Five light doors on a machine cabinet have no hinges. Each stands on two pins, is tipped outward by up to 10° and is then lifted off. A pin is fixed for good in a 5.2 mm hole in the door's lower flange, which is 1.5 mm thick and 20 mm deep, with the hole 11 mm behind the door's face. It must hold the door 2 mm above its seat and drop into a 5.5 mm hole in 2 mm sheet, or a 6 mm hole in a 6 mm lug. The heaviest door puts 16 N on each pin. That makes 3,000 pins a year.

Tipping the door by 10° with its pins still in their holes rules out a straight pin that fits them closely. This one is a cone, from 4.5 mm at the root to 3 mm at the tip over 6 mm, so its side slopes by 7.1°. Before coating, the root leaves 1 mm of play in the smaller hole, and it centres the door to within 0.5 mm; the narrow tip finds the hole easily. The seats are coated too, and 0.07 mm of powder on the pin and in the hole takes 0.28 mm of the play. The 0.7 mm that is left lets the pitch of the two holes be 0.5 mm off that of the pins. A 5.2 mm root would keep only 0.02 mm: with the same error the cones would wedge and the door would stand 1.3 mm too high. The side slopes by less than 10°, but the play still lets the door tip that far.

Above the cone, a collar 13 mm wide and 2 mm thick carries the door and sets the gap without any adjustment. It stays within the 20 mm flange.

The 5 mm spigot is 1.5 mm long and ends flush with the inside of the flange, where it can be welded. All of this is round about one axis, so the pin is turned from S235 bar in one chucking and parted off. It is powder coated with its door.

The part in build123d (millimetres):

```python
"""Door pin, drawn upside down: z points down from the underside of the door's flange."""

from build123d import *

SKIN = 1.5
DOOR_GAP = 2
DOOR_PIN, LONG_PIN = (5, 13, 4.5, 3, 8), (5, 13, 6, 4, 30)  # diameters of spigot, collar, root and tip; length


def sketch(points, r=0):
    face = Face(Wire.make_polygon(points))
    return face.fillet_2d(r, face.vertices()) if r else face


def turn(profile, mode=Mode.ADD):
    """Revolves a profile of (diameter, z) about z."""
    revolve(sketch([(d / 2, 0, z) for d, z in profile]), Axis.Z, mode=mode)


def pin_point(sizes):
    """From the collar to the tip: a short pin is one cone, a long one a shank with a point."""
    _, collar, root, tip, long = sizes
    return [(collar, DOOR_GAP), (root, DOOR_GAP), *[(root, long - 2)] * (sizes == LONG_PIN), (tip, long)]


sizes = DOOR_PIN

spigot, collar, *_, long = sizes
with BuildPart() as p:
    turn([(0, -SKIN), (spigot, -SKIN), (spigot, 0), (collar, 0), *pin_point(sizes), (0, long)])

result = p.part
```
